This piece carries a palletizing robot's turning axis on its stand and houses the cable entry. Datum: turning axis, stand face z = 0, X rearward; mm.

- Stand: eight M20 at x -240, -40, 160, 360, y ±268; 16 mm pins at (-190, -268), (310, 268). Its 560 x 420 opening, centred at x 58, gives access from below.
- Reducer: face at z 131, 340 spigot 4 deep, twelve M16 on a 280 circle, in fours 16 degrees apart about 28, 148 and 268 degrees from X, screwed from below; 10 mm pin at (88.3, 46.9); spent grease comes out at (-58.1, 143.7).
- Cable tube: 90 diameter, on the axis, sealed against grease.
- Stop post: 50 shank at (50, -264.5), pushed sideways by 66 kN at z 228.
- Zeroing block: at (365, 0), z 135, two M8 88 apart along X, an 8 mm pin midway.
- Connector panel: 410 x 116, upright at x 480, centre z 62, six M6.
- Circuit board: 120 x 80, inside.
- Earth and cables: five earth screws and two cable clips, all M6, inside.
- Loads: 12,250 N m of turning torque; up to 33 kN m of tilting.
- Room: 850 square stand top, centred on the axis; the panel's end may overhang it.
- Dust, condensation. 400 a year.

It must be stiff, hollow and tight. I sand-cast it in grey iron, with a core that stands in a floor hatch; a weldment would need many sealed seams and would warp.

The body is 135 mm high with 18 mm walls. Under the reducer the deck thickens to 40 mm for the twelve M16 screws, which go in through the hatch. A 38 mm foot flange takes the M20 screws, with 30 mm ribs between them. Tilting sideways over rows 536 mm apart pulls each screw with about 33 / 0.536 / 4 = 15 kN.

The stop post gets a broad pedestal with a bore 105 mm deep. The 66 kN acts 104 mm above its mouth; I estimate about 110 MPa in the iron, still to be tested. The pedestal widens the casting to 630 mm; its length is 806 mm.

The panel's face is left as cast; the board's posts are cast on and faced. Sole and reducer seat are milled.

The model, in build123d:

```python
"""Base."""

import functools
import math
from types import SimpleNamespace as Sizes
from build123d import *

def polar(radius, angle):
    return radius * math.cos(math.radians(angle)), radius * math.sin(math.radians(angle))


DRAFT, STOCK, LEAD_IN = 1.5, 3, 1  # castings: draft angle, machining stock, chamfer at each seat
EDGE_BREAK, FINGER_HOLE = 0.4, 30  # cut edges that a hand meets are chamfered, in plates also round the openings over this width
PITCH = {3: 0.5, 4: 0.7, 5: 0.8, 6: 1, 8: 1.25, 10: 1.5, 12: 1.75, 16: 2, 20: 2.5}
TAP_DRILL = {3: 2.5, 4: 3.3, 5: 4.2, 6: 5, 8: 6.8, 10: 8.5, 12: 10.2, 16: 14, 20: 17.5}
CLEARANCE = {3: 3.4, 4: 4.5, 5: 5.5, 6: 6.6, 8: 9, 10: 11, 12: 13.5, 16: 17.5, 20: 22}
DOWEL_GRIP = 0.03  # the hole that holds a dowel is reamed this much under size
SEAL_GAP = 3
PLUG = 10
CRANKS = (0, 120, 240)  # a reducer's crankshafts; the carrier's posts stand between them
WAIST = Sizes(name="J1", grams=112000, rated=4900, flange=470, flange_z=(95, 125), circle=440, screws=16, screw=12, body=410, pilot=(400, 20), carrier=340, top=128, bore=96,
              pins=52, pin_circle=376, pin=11, throw=2.5, disc_z=42, disc=21, eccentric=60, ball=17, module=2.5, sun=57, planet=42, gear_z=(131, 147),
              post=[(95, 0), (140, -24), (152, 0), (140, 24)], post_round=18, output=[(140, a) for a in (-24, -8, 8, 24)], output_screw=16, face_ring=130,
              drain=(155, 24, 8))
CARRIER_SEAT = 4  # the reducer's spigot sits this deep in the base
WAIST_DOWEL = Sizes(at=polar(100, 60), d=10, length=40)  # leads the reducer onto the base
MAIN_MOTOR = Sizes(name="Main", grams=43000, side=174, corner=115, flange=18, length=290, cap=(165, 60), spigot=114.3, circle=200, screw=12, shaft=35, out=58, key=10, socket=40)
WAIST_HEADING = -32
WAIST_STAGE = Sizes(reducer=WAIST, motor=MAIN_MOTOR, module=3, wheel=94, pinion=26, z=(163, 188), sun_flange=180, circle=156, screw=8, bearing=("6822", 110, 140, 16),
                    roof=191, deck=222, tube=(90, 82), tube_end=-20, tube_flange=122, tube_circle=109, seal=(110, 12), heading=WAIST_HEADING,
                    inlet=(120, 128), pad=[(158, -97, 20), (277, -22, 20), (202, 97, 20), (120, 128, 20), (0, 0, 64)], sockets=180 - WAIST_HEADING, lid=8)
BASE = Sizes(front=-326, rear=480, half=305, foot=38, body=226, height=135, wall=18, deck=25, seat=40, rib=30, spot_face=40,
             bolts=[(x, y) for x in range(-240, 400, 200) for y in (-268, 268)], dowels=[(-190, -268), (310, 268)], dowel=(16, 40), window=(360, 80), window_z=62, drain_z=104)
HATCH = Sizes(x=(-180, 312), half=178, floor=14, lap=20, screw_lap=11, thickness=2, drains=[(-150, -150), (282, 150)], drain=4)  # in the base's floor
BOARD = Sizes(size=(120, 80), holes=(110, 70), at=(232, 118), z=98, thickness=1.6)  # under the base's deck
ZERO_BLOCK = Sizes(x=365, thickness=25, half=[(56, 0), (56, 30), (30, 30), (10, 118)], screws=(-44, 44))
ZERO = Sizes(pin=8, depth=12, heading=261, entry=289, nose=84, crank_z=-123, wrist=(-110, -66))
BASE_CLIP, AXIS_CLIP = (205, 55), 85  # x and z of the post; x of the standoff
EARTH_SCREWS = [(x, -130, 96) for x in range(190, 300, 22)]
WAIST_STOP = Sizes(x=50, face=251, pivot_z=318, radius=20, length=125, thickness=25, lean=33, lug=(72, 22), screw=(20, 40, 16, 22), sunk=13, thread=40,
                   pad=163, pockets=[(240, 312, -312, -284), (446, 540, -322, -284)])
STOP_POST = Sizes(d=40, shank=50, sunk=105, top=228, play=0.1, cone=(-12, 5), groove=(42, 8, 85), puller=(12, 20), pedestal=(-14, 134, -325), pedestal_top=124, set_screw=35)
CLIP_FOOT = 2
WAIST_BUNDLE = 31


def clip_offset(bundle):
    """The middle of a P-clip's bundle from its screw: aside, and up."""
    return bundle / 2 + 9, bundle / 2 + CLIP_FOOT


PANEL = Sizes(size=(410, 116), thickness=4, screws=[(x, y) for x in (-193, 0, 193) for y in (-50, 50)],
              power=(-108, 0, 112, 36), signal=(0, 12, 25), air=(0, -26, 16.5), battery=(112, 0, 74, 74),
              power_screws=(130, 35), signal_screws=(24, 24), battery_screws=(86, 56))
DOWN = (Align.CENTER, Align.CENTER, Align.MAX)
FLIP = Rot(180, 0, 0)


def at(x=0.0, y=0.0, z=0.0, turn=0.0):
    return Pos(x, y, z) * Rot(0, 0, turn)


def spots(points, z=0.0, frame=Location(), flip=False):
    return [frame * at(x, y, z) * (FLIP if flip else Location()) for x, y in points]


def belt(wheels, inset=0.0):
    """The face inside a belt that runs anticlockwise round circles (x, y, radius)."""
    wheels = [(Vector(x, y), radius - inset) for x, y, radius in wheels]
    if len(wheels) == 1:
        return Face(Wire.make_circle(wheels[0][1], Plane(wheels[0][0])))
    spans = []
    for (a, p), (b, q) in zip(wheels, wheels[1:] + wheels[:1]):
        heading = math.atan2((b - a).Y, (b - a).X) + math.asin((p - q) / (b - a).length)
        out = Vector(math.sin(heading), -math.cos(heading))
        spans.append((a + out * p, b + out * q))
    edges = []
    for (start, end), (following, _) in zip(spans, spans[1:] + spans[:1]):
        edges += [Edge.make_line(start, end), Edge.make_tangent_arc(end, end - start, following)]
    face = Face(Wire(edges))
    return face if face.normal_at().Z > 0 else -face


def slab(wheels, parting, *ends, edge=0.0):
    """A cast body, widest at the parting, that tapers to each of its ends and has rounded edges there."""
    halves = []
    for end in ends:
        half = Solid.extrude_taper(belt(wheels), (0, 0, abs(end - parting)), DRAFT)
        if edge:
            half = half.fillet(edge, half.faces().sort_by(Axis.Z)[-1].edges())
        halves.append((half if end > parting else half.mirror(Plane.XY)).translate((0, 0, parting)))
    return halves[0].fuse(*halves[1:]) if halves[1:] else halves[0]


def boss(x, y, radius, parting, *ends, edge=0.0):
    return slab([(x, y, radius)], parting, *ends, edge=edge)


def blend(casting, radius, which=Select.NEW):
    """Foundry fillets in the hollow corners that the last feature made, or in all."""
    part, sides, hollow = casting.part, {}, []
    middles = [edge @ 0.5 for edge in casting.edges(which)]
    for face in part.faces():
        for edge in face.edges():
            sides.setdefault(edge, []).append(face)
    for edge, faces in sides.items():
        if len(faces) == 2 and edge @ 0.5 in middles:
            a, b = (face.normal_at(edge @ 0.5) for face in faces)
            hollow += [edge] * (a.dot(b) < 0.9 and part.is_inside(edge @ 0.5 + (a - b).normalized() * 0.2))
    fillet(hollow, radius)


def lands(part, place):
    """The flat faces that lie at a place, with its Z out of them."""
    plane = Plane(place)
    return [face for face in part.faces().filter_by(GeomType.PLANE)
            if face.normal_at().dot(plane.z_dir) > 0.9999 and abs(plane.to_local_coords(face.center()).Z) < 0.01]


def wide_openings(face):
    return [wire for wire in face.inner_wires() if wire.length > math.pi * FINGER_HOLE]


def break_edges(piece, places, openings=False):
    """Chamfers the outlines of the faces at these places."""
    for place in places:
        chamfer([edge for face in lands(piece.part, place) for wire in (face.outer_wire(), *wide_openings(face) * openings) for edge in wire.edges()], EDGE_BREAK)


def window(wheels, parting, reach):
    """Cuts a cast opening, narrowest at the parting."""
    grown = [(x, y, radius + reach * math.tan(math.radians(DRAFT))) for x, y, radius in wheels]
    add([slab(grown, parting + way * reach, parting) for way in (1, -1)], mode=Mode.SUBTRACT)


def cut_round(places, *corners):
    """Cuts a stepped hole (diameter, depth) down from each place."""
    outline = [(0, 0, -corners[0][1]), *[(d / 2, 0, -depth) for d, depth in corners if d], (0, 0, -corners[-1][1])]
    with Locations(*places):
        add(Solid.revolve(Face(Wire.make_polygon(outline)), 360, Axis.Z), mode=Mode.SUBTRACT)


def drilled(places, d, depth):
    cut_round(places, (d, 0), (d, depth))


def pointed(places, d, depth):
    """A blind hole that ends in the drill's point."""
    cut_round(places, (d, 0), (d, depth), (0, depth + 0.3 * d))


def faced(places, d):
    cut_round(places, (d, -2 * STOCK), (d, 0))


def tapped(places, d, depth):
    """A blind thread, with the tap drill three pitches deeper."""
    cut_round(places, (d, 0), (d, depth), (TAP_DRILL[d], depth), (TAP_DRILL[d], depth + 3 * PITCH[d]))


def bored(place, *steps):
    """A seat with a lead-in; each step is a diameter and the depth at which it ends, and a third number gives it a lead-in of its own."""
    corners, depth = [], 0
    for d, end, *lead in ((*steps[0], LEAD_IN), *steps[1:]):
        corners += [*([(d + 2 * lead[0], depth), (d, depth + lead[0])] if lead else [(d, depth)]), (d, end)]
        depth = end
    cut_round([place], *corners)


def radial(heading, radius, z=0.0):
    """A place on a round face, with its Z outward."""
    return at(z=z, turn=heading) * at(radius) * Rot(0, 90, 0)


def port(place, thread, depth):
    """A grease way with a fine thread at its mouth."""
    cut_round([place], (thread, -1), (thread, 11), (thread - 1, 11), (thread - 1, depth), (0, depth + 0.3 * (thread - 1)))


def cored(x, y, finished, parting, reach):
    """The cast hole under a bore."""
    window([(x, y, finished / 2 - STOCK - reach * math.tan(math.radians(DRAFT)))], parting, reach)


def output_holes(r):
    return [polar(radius, crank + 60 + angle) for crank in CRANKS for radius, angle in r.output]


def drain_holes(r):
    return [polar(r.drain[0], crank + r.drain[1]) for crank in CRANKS]


def grid(x, y, across, up):
    return [(x + i * across / 2, y + j * up / 2) for i in (-1, 1) for j in (-1, 1)]


PANEL_IN_BASE = Plane((BASE.rear, 0, BASE.window_z), x_dir=(0, 1, 0), z_dir=(1, 0, 0)).location
BOARD_HOLES = grid(0, 0, *BOARD.holes)
BOARD_IN_BASE = at(*BOARD.at, BOARD.z) * FLIP
UNDER_DECK = BASE.height - CARRIER_SEAT - BASE.seat
WAIST_IN_BASE = at(z=BASE.height - CARRIER_SEAT, turn=WAIST_STAGE.heading)
BASE_DRAIN = (WAIST_IN_BASE * at(*drain_holes(WAIST)[1])).position
BASE_OUTLET = at(BASE_DRAIN.X) * radial(90, BASE.body - 2.5, BASE.drain_z)
BASE_CLIPS = [at(x, clip_offset(WAIST_BUNDLE)[0], z) * FLIP for x, z in (BASE_CLIP, (AXIS_CLIP, UNDER_DECK))]
EARTH_SEATS = [at(*spot) * FLIP for spot in EARTH_SCREWS]
HATCH_ENDS = HATCH.x[0] - HATCH.screw_lap, HATCH.x[1] + HATCH.screw_lap
HATCH_SCREWS = [(HATCH_ENDS[0] + i * (HATCH_ENDS[1] - HATCH_ENDS[0]) / 4, j * (HATCH.half + HATCH.screw_lap)) for i in range(5) for j in (-1, 0, 1) if j or i in (0, 4)]
PAWL_PLAY = WAIST_STOP.screw[1] - WAIST_STOP.sunk - WAIST_STOP.thickness  # side play of the swinging plate that strikes the stop post
POST_IN_BASE = at(WAIST_STOP.x, -WAIST_STOP.face - (WAIST_STOP.thickness + PAWL_PLAY) / 2, STOP_POST.pedestal_top)
POST_SCREW = POST_IN_BASE * radial(-90, STOP_POST.groove[0] / 2 + STOP_POST.set_screw, -STOP_POST.groove[2])


def box_outline(x0, x1, y0, y1, radius):
    return [(x0 + radius, y0 + radius, radius), (x1 - radius, y0 + radius, radius), (x1 - radius, y1 - radius, radius), (x0 + radius, y1 - radius, radius)]


@functools.cache
def cast_base():
    b, h, post = BASE, HATCH, STOP_POST
    with BuildPart() as base:
        add(slab(box_outline(b.front + 6, b.rear - 12, -b.half, b.half, 40), -STOCK, b.foot + STOCK, edge=5))
        add(slab(box_outline(b.front, b.rear - 4, -b.body, b.body, 30), -STOCK, b.height - 4, edge=14))
        blend(base, 8)
        pitch = b.bolts[2][0] - b.bolts[0][0]
        for x in [b.front + 40, *[x + pitch / 2 for x, _ in b.bolts[:-2:2]], b.rear - 42]:
            add(slab(box_outline(x - b.rib / 2, x + b.rib / 2, 8 - b.half, b.half - 8, 13), b.foot, b.height - 14, edge=8))
        blend(base, 5)
        add(slab(box_outline(*post.pedestal, 40 - b.body, 24), -STOCK, post.pedestal_top, edge=6))
        add(boss(0, 0, WAIST.body / 2, b.height - 10, b.height + STOCK))
        blend(base, 3)
        add(slab(box_outline(ZERO_BLOCK.x - 62, ZERO_BLOCK.x + 62, -18, 18, 6), b.height - 10, b.height + STOCK))
        blend(base, 3)
        add(POST_IN_BASE * boss(0, 0, post.shank / 2 - STOCK, 1, STOCK - post.sunk), mode=Mode.SUBTRACT)
        with Locations(PANEL_IN_BASE):
            Box(PANEL.size[0] + 4, PANEL.size[1] + 4, 24, align=DOWN)
        fillet(lands(base.part, PANEL_IN_BASE)[0].edges(), 1.5)
        # hollow, for the harness and the junction board, with a hatch in its floor
        add(slab(box_outline(b.front + b.wall, b.rear - 4 - b.wall, b.wall - b.body, b.body - b.wall, 24), h.floor + 10, b.height - 4 - b.deck, h.floor, edge=6), mode=Mode.SUBTRACT)
        add(slab(box_outline(*h.x, -h.half, h.half, 24), -STOCK, h.floor + 1), mode=Mode.SUBTRACT)
        add(boss(0, 0, WAIST.carrier / 2, b.height - 10, UNDER_DECK - STOCK))
        blend(base, 8)
        add([boss(BOARD.at[0] + x, BOARD.at[1] + y, 7, b.height - 10, BOARD.z - STOCK) for x, y in BOARD_HOLES])
        blend(base, 5)
        x, y, z = BASE_CLIPS[0].position
        add([boss(x, y, 14, b.height - 10, z - STOCK), slab([(*EARTH_SCREWS[k][:2], 10) for k in (0, -1)], b.height - 10, EARTH_SCREWS[0][2] - STOCK)])
        blend(base, 8)
        add(slab(box_outline(BASE_DRAIN.X - 16, BASE_DRAIN.X + 16, BASE_DRAIN.Y, b.body - 8, 4), b.height - 20, UNDER_DECK + 1))  # round the grease outlet
        cored(0, 0, WAIST_STAGE.tube[0] + SEAL_GAP, b.height + STOCK, 60)
        with BuildSketch(Plane(PANEL_IN_BASE)):
            RectangleRounded(*b.window, 8)
        extrude(amount=-40, mode=Mode.SUBTRACT)
    return base.part


b, (seal, width), dowel = BASE, WAIST_STAGE.seal, WAIST_DOWEL
with BuildPart() as base:
    add(cast_base())
    split(bisect_by=Plane.XY)
    faced([at(z=b.height)], WAIST.body + 10)
    faced([at(ZERO_BLOCK.x, 0, b.height)], 140)
    break_edges(base, [at(z=b.height)])
    break_edges(base, [FLIP], openings=True)
    faced([at(z=UNDER_DECK) * FLIP], WAIST.carrier + 10)
    bored(at(z=b.height), (WAIST.carrier, CARRIER_SEAT), (seal, CARRIER_SEAT + width + 2, LEAD_IN), (WAIST_STAGE.tube[0] + SEAL_GAP, b.height - UNDER_DECK))
    drilled(spots(output_holes(WAIST), 0, WAIST_IN_BASE), CLEARANCE[WAIST.output_screw], b.seat)
    drilled([WAIST_IN_BASE * at(*dowel.at)], dowel.d - DOWEL_GRIP, dowel.length / 2 + 4)
    pointed([Pos(BASE_DRAIN)], WAIST.drain[2], BASE_DRAIN.Z - b.drain_z + 2)
    port(BASE_OUTLET, PLUG, BASE_OUTLET.position.Y - BASE_DRAIN.Y + 1)
    faced(spots(b.bolts, b.foot), b.spot_face)
    drilled(spots(b.bolts, b.foot), CLEARANCE[20], b.foot)
    drilled(spots(b.dowels, flip=True), b.dowel[0], b.foot + STOCK)
    drilled(spots(HATCH_SCREWS, flip=True), 6, HATCH.floor)
    faced(spots(BOARD_HOLES, 0, BOARD_IN_BASE), 20)
    faced([BASE_CLIPS[0], *EARTH_SEATS], 30)
    tapped(spots(BOARD_HOLES, 0, BOARD_IN_BASE), 3, 8)
    tapped([*BASE_CLIPS, *EARTH_SEATS], 6, 14)
    tapped([at(ZERO_BLOCK.x + x, 0, b.height) for x in ZERO_BLOCK.screws], 8, 17)
    drilled([at(ZERO_BLOCK.x, 0, b.height)], ZERO.pin - DOWEL_GRIP, ZERO.depth)
    bored(POST_IN_BASE, (STOP_POST.shank, STOP_POST.sunk))
    cut_round([POST_SCREW], (8, -4), (8, STOP_POST.set_screw))
    tapped(spots(PANEL.screws, 0, PANEL_IN_BASE), 6, 12)

result = base.part
```
